We need one housing that serves three places: the lower end of a lifting screw, its upper end, and a small vertical pan spindle. It holds one or two sealed 6001 bearings (28 mm outside, 12 mm bore, 8 mm wide).

It sits against a flat plate, which is the datum. The plate is 5 mm thick with a 24 mm hole at the screw, and 3 mm thick with an 18 mm hole at the spindle. Around the hole, four 4.5 mm holes lie on a 44 mm circle. Screws come from the plate's far side.

At the lifting screw's lower end, a rubber ring, 36 mm outside and 20 mm inside, is bonded to the housing's free end as a travel stop. There the bearings can be pushed either way along the axis with 900 N. The shaft passes right through. Humid air; 150 a year.

The mounting plate's hole is smaller than the bearing, so the plate itself can close one end. The housing needs only one inner lip and takes its bearings from the open side.

The seat is 27.98 mm across and 16 mm deep, for two bearings side by side. A single one goes in against the lip. The lip is 4 mm thick with a 24 mm hole. At 900 N its shear is 900/(π × 28 × 4) = 2.6 MPa.

The barrel is 36 mm across, which leaves a 4 mm wall and matches the rubber ring. A 56 × 6 mm flange carries four tapped M4 holes, so no nuts are needed on the bearing side.

I turn it from 6061 bar, with the seat and the mounting face in one chucking so that they are square to each other, then tap it. Chamfers of 0.5 mm lead the bearings in.

The model, in build123d:

```python
"""Bearing housing."""

from build123d import *

LEAD_IN = 0.5  # chamfer of seats
BEARING_W = 8
BEARING_SEAT = 27.98
HOUSING_D, HOUSING_H, HOUSING_FLANGE_D, HOUSING_FLANGE_T, HOUSING_LIP, HOUSING_BOLTS = 36, 20, 56, 6, 24, 44
ON = (Align.CENTER, Align.CENTER, Align.MIN)
CUT = Mode.SUBTRACT


def ring(diameter, count=4, start=45):
    return PolarLocations(diameter / 2, count, start, rotate=False).local_locations


with BuildPart() as housing:
    Cylinder(HOUSING_FLANGE_D / 2, HOUSING_FLANGE_T, align=ON)
    Cylinder(HOUSING_D / 2, HOUSING_H, align=ON)
    Cylinder(BEARING_SEAT / 2, 2 * BEARING_W, align=ON, mode=CUT)
    chamfer(housing.edges().group_by(Axis.Z)[0] + housing.edges().group_by(Axis.Z)[-1], LEAD_IN)
    Hole(HOUSING_LIP / 2)
    with Locations(ring(HOUSING_BOLTS)):
        Hole(4 / 2)  # M4

result = housing.part
```
